An air reservoir's hinged board moves toward a fixed post as it fills, and surplus air must then escape by itself. The post is 6 mm square brass with a reamed 2.5 mm hole right through. With the post's face as zero, the board's outer face is at 10.5 mm when empty and 4.6 mm at its closest. The board is 3 mm thick and has a 3 mm port on the hole's axis, shut on its far side by a light leather flap that should begin to open when the outer face reaches 5.1 mm. A compression spring, 4.4 mm inside and 5 mm outside, stands between post and board and must not wander. 150 a year.

One turned pin can do both jobs: open the flap and keep the spring in place. It is C360 brass, cut from each end.

The working end is 1.5 mm in diameter and reaches 8.1 mm from the post. That is 5.1 mm plus the board's 3 mm, so the tip meets the flap just when it should open. At the closest position it has lifted the flap 0.5 mm. In the 3 mm port it leaves 0.75 mm all round, which lets the air out and allows for the board's tilt.

At the root a collar of 4.2 mm, 2 mm long, sits inside the spring with 0.1 mm each side. The spring itself stands on the post's face.

The shank is 2.52 mm for the 2.5 mm hole and 6 mm long, the full depth of the post. This press fit needs no screw, and the collar's shoulder sets how far the pin stands out.

CAD program (CadQuery, mm):

```python
"""Spill pin. It pilots the reservoir's spring, and lifts the spill flap when the reservoir is full."""

import cadquery as cq

PIN_TIGHT = 0.02
LEAD_IN = 0.2
LEVER_POST = 6
BOARD_T = 3
RESERVOIR_SPRING = dict(wire=0.3, outer=5, active_coils=5, free_length=14.5, fitted_length=6.3)
SPILL_PIN_D = 1.5


# Both ends are chamfered.
pin = (
    cq.Workplane("XY")
    .circle((2.5 + PIN_TIGHT) / 2)
    .extrude(-LEVER_POST)
    .faces(">Z")
    .workplane()
    .circle(4.2 / 2)
    .extrude(2)
    .faces(">Z")
    .workplane()
    .circle(SPILL_PIN_D / 2)
    .extrude(RESERVOIR_SPRING["fitted_length"] + BOARD_T - 1.2 - 2)
    .faces("<Z or >Z")
    .edges()
    .chamfer(LEAD_IN)
)

result = pin
```
